Two or three fingers turn a small crank by this grip, pushing with up to 60 N, often with oily hands. It fixes into a plain 6 mm hole, 13.5 mm deep, in the middle of a 9.5 mm flat seat on the crank, and stands parallel to the crank's axis at 25 mm from it. At one point of its circle a casting passes 15 mm from the grip's centreline, beside at most the 14 mm of grip nearest the seat, so fingers need what room there is. It need not spin. Yearly demand is 4,000.

With no need to spin, the handle can be one turned piece of free-cutting steel, polished and plated, with no pin or sleeve.

Its shank is 6.025 mm in diameter, a 0.025 mm press in the hole, with a straight knurl to stop it turning. At 12 mm long it stops short of the far side. The worst push is 60 N at the tip, 52 mm out: 3.1 Nm on a 6 mm section is about 147 MPa, which this steel carries.

The root is 7.5 mm across, so its shoulder sits fully on the flat. It runs on as a neck, 20 mm long. From there the grip swells to about 11.6 mm and falls back to 10.5 mm at the end, which helps to keep oily fingers from sliding off. With a neck of only 5 mm, the grip would start beside the casting and leave about 10 mm to it, but a finger is some 15 mm thick or more, so one curled round the grip there would be pinched. The 20 mm neck moves the whole swell out past the casting, which reaches at most 14 mm from the seat, and 32 mm of grip is left for the fingers. The neck itself is no place for them: it has only about 11 mm to the casting.

The part in CadQuery (millimetres):

```python
"""Handle."""

import cadquery as cq

EDGE = 0.5
HANDLE_L = 52
HANDLE_ROOT_D = 7.5
HANDLE_END_D = 10.5
HANDLE_NECK, HANDLE_TAPER, HANDLE_TAPER_D = 20, 33, 10.5  # the neck puts the grip past the casting
SHANK_D, SHANK_L, SHANK_PRESS = 6, 12, 0.025

# The shank has a straight knurl that bites into the crank; its ridges are left off
shank, root, end = (SHANK_D + SHANK_PRESS) / 2, HANDLE_ROOT_D / 2, HANDLE_END_D / 2
handle = (
    cq.Workplane("XZ")
    .moveTo(0, -SHANK_L)
    .lineTo(shank - EDGE / 2, -SHANK_L)
    .lineTo(shank, 1 - SHANK_L)
    .lineTo(shank, 0)
    .lineTo(root, 0)
    .lineTo(root, HANDLE_NECK)
    .lineTo(HANDLE_TAPER_D / 2, HANDLE_TAPER)
    # The arc that runs on from the handle's taper to its end
    .tangentArcPoint((end, HANDLE_L - EDGE), relative=False)
    .lineTo(end - EDGE, HANDLE_L)
    .lineTo(0, HANDLE_L)
    .close()
    .revolve(360, (0, 0, 0), (0, 1, 0))
)

result = handle
```
